Each room of a robot's meal cabinet needs shelves that staff can lift out for washing without tools, yet that stay put while it drives and brakes. A shelf carries two boxed meals, 25 N. It lies on two level ledges, one on each side wall, with 310 mm between their free edges. Measured from the room's back wall, the ledges run from 7 to 303 mm. The room is 410 mm wide, and the shelf leaves through a door opening 352 mm wide, centred on the gap between the ledges. 160 a year.

The shelf must hold itself by shape alone. It is folded from 1.5 mm 5052 sheet, 346 mm wide, so it passes the 352 mm opening level. It is 291 mm deep. It overlaps each ledge by 18 mm.

Two lips, each 15 mm high, are bent down. The back one runs the full width and hooks behind the ledges' rear ends, so the shelf can't slide out through the door. The front one is 306 mm long and drops between the ledges with 2 mm at each side. Pushed fully over, the shelf keeps 16 mm of bearing. If it also skews, by the 1 degree that the back lip's play between wall and ledges allows, one rear corner still keeps 11 mm. Lifting it by the height of its lips frees it.

The lips also stiffen the edges, though the flat sheet alone would do: 25 N over 310 mm gives 0.97 N m, or 9 MPa.

The model, in CadQuery:

```python
"""Shelf. Lifts out through the door. Its back lip hooks behind the ledges, and its front lip lies between them; origin on its top, at the back.
LEDGE_Y and SHELF_BACK count from the middle of the room's 1.5 mm back wall, 0.75 behind its face."""

import math
import cadquery as cq

SHEET = 2
THIN = 1.5
MEET_X = -102
BULKHEAD_X = 309
ROOM_L = BULKHEAD_X - MEET_X - SHEET / 2
INNER_LEDGE = 30
OUTER_LEDGE = 70
LEDGE_Y = (8, 304)
SHELF_L = 346
SHELF_LIP = 15
SHELF_BACK = 3
LIP_INSET = 10
LIP_PLAY = 2
SHELF_W = LEDGE_Y[1] - LIP_INSET - SHELF_BACK
RIGHT = -1
LEFT = 1


def flange(half, y, out):
    """Bends the sheet down from its edge at y, toward out, over half to either side of the middle."""
    r, t = THIN, THIN
    bend = math.sqrt(0.5)
    inner, outer = y + out * r, y + out * (r + t)
    return (
        cq.Workplane("YZ")
        .moveTo(y, 0)
        .threePointArc((y + out * (r + t) * bend, (r + t) * (bend - 1)), (outer, -r - t))
        .lineTo(outer, -SHELF_LIP)
        .lineTo(inner, -SHELF_LIP)
        .lineTo(inner, -r - t)
        .threePointArc((y + out * r * bend, r * bend - r - t), (y, -t))
        .close()
        .extrude(half, both=True)
    )


LEDGE_GAP = ROOM_L - INNER_LEDGE - OUTER_LEDGE

back, front = 2 * THIN, SHELF_W - 2 * THIN

result = (
    cq.Workplane("XY")
    .box(SHELF_L, front - back, THIN, centered=(True, False, False))
    .translate((0, back, -THIN))
    .union(flange(SHELF_L / 2, back, RIGHT))
    .union(flange(LEDGE_GAP / 2 - LIP_PLAY, front, LEFT))
)
```
